This padding supports the thighs at the front of a therapy chair and is glued to a flat board 428 mm wide, 200 mm deep and 15 mm thick, with corners of 21 mm radius. Measured from the underside of the board, the finished cushion must be 57 mm high, level with the seat cushion behind it, and a cover 1 mm thick is stretched over top and sides and fastened to the board. A patient may put 1350 N on it, many times a day in a heated clinic; 60 are needed a year.

The height is shared out first: 57 mm less 15 mm of board and 1 mm of cover leaves 41 mm of foam. The outline follows the board exactly, so the cover lies flat down the sides without a step.

Spread over the whole pad, 1350 N is 1350 / (428 × 200) = 0.016 MPa. That is the least it can be: a patient who perches on half of the pad while sitting down doubles it, to 1350 / (428 × 100) = 0.032 MPa. The foam's grade has to be chosen so that it doesn't bottom out at that higher pressure, which a sitting test must show.

The upper edge is rounded to 12 mm. A sharp edge would press into the thighs and strain the cover where it turns down. At 60 a year I cut the block from slab with a band knife, which follows a template of the outline without a mould, and sand the upper edge round. A router's spinning cutter would catch in soft foam and tear it.

CAD program (build123d, mm):

```python
"""Thigh foam."""

from build123d import *

SEAT_REAR = 50
SEAT_W, SEAT_FRONT, SEAT_SEAM, CUSHION_H = 430, -485, -282, 57
PLY_T, VINYL_T, CUSHION_EDGE_R, CUSHION_CORNER_R = 15, 1, 12, 22
SEAT_NUTS = [(x, y) for x in (-120, 120) for y in (-195, 5)]
THIGH_NUTS = [(-85, -420), (85, -420), (0, -365)]
BACK_Z, BACK_H, BACK_FOOT_W, BACK_TOP_W, BACK_T = 742, 258, 360, 218, 45
BACK_NUTS = [(x, z) for x in (-50, 50) for z in (785, 925)]
Z = Vector(0, 0, 1)
SIGNS = [(1, 1), (-1, 1), (-1, -1), (1, -1)]


def corners(x, y, z=0):
    return [(a * x, b * y, z) for a, b in SIGNS]


THIGH_Y, THIGH_L = (SEAT_FRONT + SEAT_SEAM - 1) / 2, SEAT_SEAM - 1 - SEAT_FRONT
SEAT_Y, SEAT_L = (SEAT_SEAM + SEAT_REAR - 1) / 2, SEAT_REAR - 1 - SEAT_SEAM
CUSHIONS = {  # outline, height, T-nuts; seat and thigh about their own middle, the back about the middle of its foot
    "seat": (corners(SEAT_W / 2, SEAT_L / 2), CUSHION_H, [(x, y - SEAT_Y) for x, y in SEAT_NUTS]),
    "thigh": (corners(SEAT_W / 2, THIGH_L / 2), CUSHION_H, [(x, y - THIGH_Y) for x, y in THIGH_NUTS]),
    "back": ([(BACK_TOP_W / 2, BACK_H), (-BACK_TOP_W / 2, BACK_H), (-BACK_FOOT_W / 2, 0), (BACK_FOOT_W / 2, 0)], BACK_T, [(x, z - BACK_Z) for x, z in BACK_NUTS])}


def cushion_outline(name, inset):
    with BuildSketch() as outline:
        Polygon(*[p[:2] for p in CUSHIONS[name][0]], align=None)
        fillet(outline.vertices(), CUSHION_CORNER_R)
        if inset:
            offset(amount=-inset)
    return outline.sketch


name = "thigh"
inset = VINYL_T
low = PLY_T

with BuildPart() as pad:
    extrude(Pos(0, 0, low) * cushion_outline(name, inset), CUSHIONS[name][1] - inset - low, Z)
    fillet(pad.edges().group_by(Axis.Z)[-1], CUSHION_EDGE_R + VINYL_T - inset)

result = pad.part
```
